Two of these in each robot, 1,200 a year, form the elbow on which the forearm swings in the lower arm's fork. Distances run outward from the middle of the fork. A taper roller bearing, 60 x 110 x 29.75, sits in the forearm's lug from 67.25 to 97, its cone pushed in from outside through a 1 mm shim ring, 60 x 75. A lip seal for an 80 mm shaft fills 98 to 106. The fork's ear spans 110 to 166, with an 80 mm bore and six M10 threads on a 112 circle in its outer face. A black cap with a 142 mm spigot, 10 long, closes the outside. The forearm is lowered into the fork first, so the journal must go in from outside. The worse-loaded one takes 120 kN at peak, across its axis, in splashing water.

Bearing, seal and ear give a stepped pin: 60 mm for the cone up to a shoulder at 98, then 80 mm through seal and ear. A flange on the ear's outer face lets it go in last. The shim between shoulder and cone sets the bearings' preload.

With 120 kN at the bearing's middle, 16 mm from the step, the 60 mm section sees 1.92 kN m, or 91 MPa. At the ear's edge the 80 mm section sees 67. The load reverses and a step concentrates it, so I use heat-treated 42CrMo4, turned from a slug, with both seats ground for the cone and the seal's lip.

Two edges need care. A dead sharp root at the step would raise the 91 MPa more than threefold, to over 270, and leave the grinding wheel no run-out. So a round groove of 1.6 mm radius undercuts seat and shoulder alike, 0.6 deep. The 58.8 mm left there sees 96 MPa, which the radius raises about two and a half times, to 240. At only 0.3 deep, the root would hold the shim's square bore edge 0.3 mm off the shoulder; at 0.6 the shim lies flat, and the groove reaches just 1.25 mm under the cone, within the cone's own rounded corner. With only a 0.5 mm chamfer, the shoulder's outer edge would meet the seal at 79 mm and could cut the lip on the way in. So it has a polished 1.5 mm radius, which starts at 77, still outside the shim.

The flange is 160 mm across and 14 thick under the screws. A rim stands 11 mm higher round a 142 mm recess, which hides the M10 heads and takes the cap's spigot and O-ring.

The model, in CadQuery:

```python
"""Elbow journal."""

import cadquery as cq

PLAY = 0.05
EDGE = 0.5  # chamfers of turned edges
FIT = 0.012
CLEARANCE = {4: 4.5, 5: 5.5, 6: 6.6, 8: 9, 10: 11, 12: 13.5, 16: 17.5, 20: 24}
BOLT_M, BOLT_GRIP, BOLT_CIRCLE, BOLT_COUNT = 10, 14, 112, 6
BEARING_BORE, BEARING_WIDTH = 60, 29.75  # 32212
ELBOW_SEAL_BORE, ELBOW_SEAL_WIDTH = 80, 8
ELBOW_SHIM_WIDTH = 1  # DIN 988; its thickness is chosen to set the taper rollers
EAR_OUT = 166
CAP_BORE, CAP_D, JOURNAL_RIM = 142, 160, 25  # the black disc; the yellow rim that it closes
UNDERCUT, UNDERCUT_DEPTH = 1.6, 0.6  # radius of the round groove in the step's root; its depth in seat and shoulder, which clears the shim's bore edge
SEAL_EDGE = 1.5  # polished radius that opens the seal's lip
LUG_OUT = 106

ELBOW_CUP_Y = LUG_OUT - ELBOW_SEAL_WIDTH - 1 - BEARING_WIDTH
JOURNAL_SHOULDER = ELBOW_CUP_Y + BEARING_WIDTH + ELBOW_SHIM_WIDTH
JOURNAL_SEATS = (BEARING_BORE - FIT, ELBOW_SEAL_BORE - PLAY)
JOURNAL_FACE = EAR_OUT + BOLT_GRIP

# the turned piece
piece = (
    cq.Workplane("XZ")
    .moveTo(0, ELBOW_CUP_Y)
    .lineTo(JOURNAL_SEATS[0] / 2, ELBOW_CUP_Y)
    .lineTo(JOURNAL_SEATS[0] / 2, JOURNAL_SHOULDER)
    .lineTo(JOURNAL_SEATS[1] / 2 - SEAL_EDGE, JOURNAL_SHOULDER)
    .tangentArcPoint((SEAL_EDGE, SEAL_EDGE))
    .lineTo(JOURNAL_SEATS[1] / 2, EAR_OUT)
    .lineTo(CAP_D / 2, EAR_OUT)
    .lineTo(CAP_D / 2, EAR_OUT + JOURNAL_RIM)
    .lineTo(CAP_BORE / 2, EAR_OUT + JOURNAL_RIM)
    .lineTo(CAP_BORE / 2, JOURNAL_FACE)
    .lineTo(0, JOURNAL_FACE)
    .close()
    .revolve(360, (0, 0), (0, 1))
)

# its square outer edges
piece = piece.faces("<Z or >Z").edges().chamfer(EDGE)
piece = piece.edges(cq.selectors.RadiusNthSelector(-1)).edges("<Z").chamfer(EDGE)

# the round groove in the step's root
groove = (
    cq.Workplane("XZ")
    .moveTo(JOURNAL_SEATS[0] / 2 - UNDERCUT_DEPTH + UNDERCUT, JOURNAL_SHOULDER + UNDERCUT_DEPTH - UNDERCUT)
    .circle(UNDERCUT)
    .revolve(360, (0, 0), (0, 1))
)
piece = piece.cut(groove)

# screw holes
screw_holes = (
    cq.Workplane("XY", origin=(0, 0, JOURNAL_FACE))
    .polarArray(BOLT_CIRCLE / 2, 0, 360, BOLT_COUNT)
    .circle(CLEARANCE[BOLT_M] / 2)
    .extrude(-BOLT_GRIP - 1)
)

result = piece.cut(screw_holes)
```
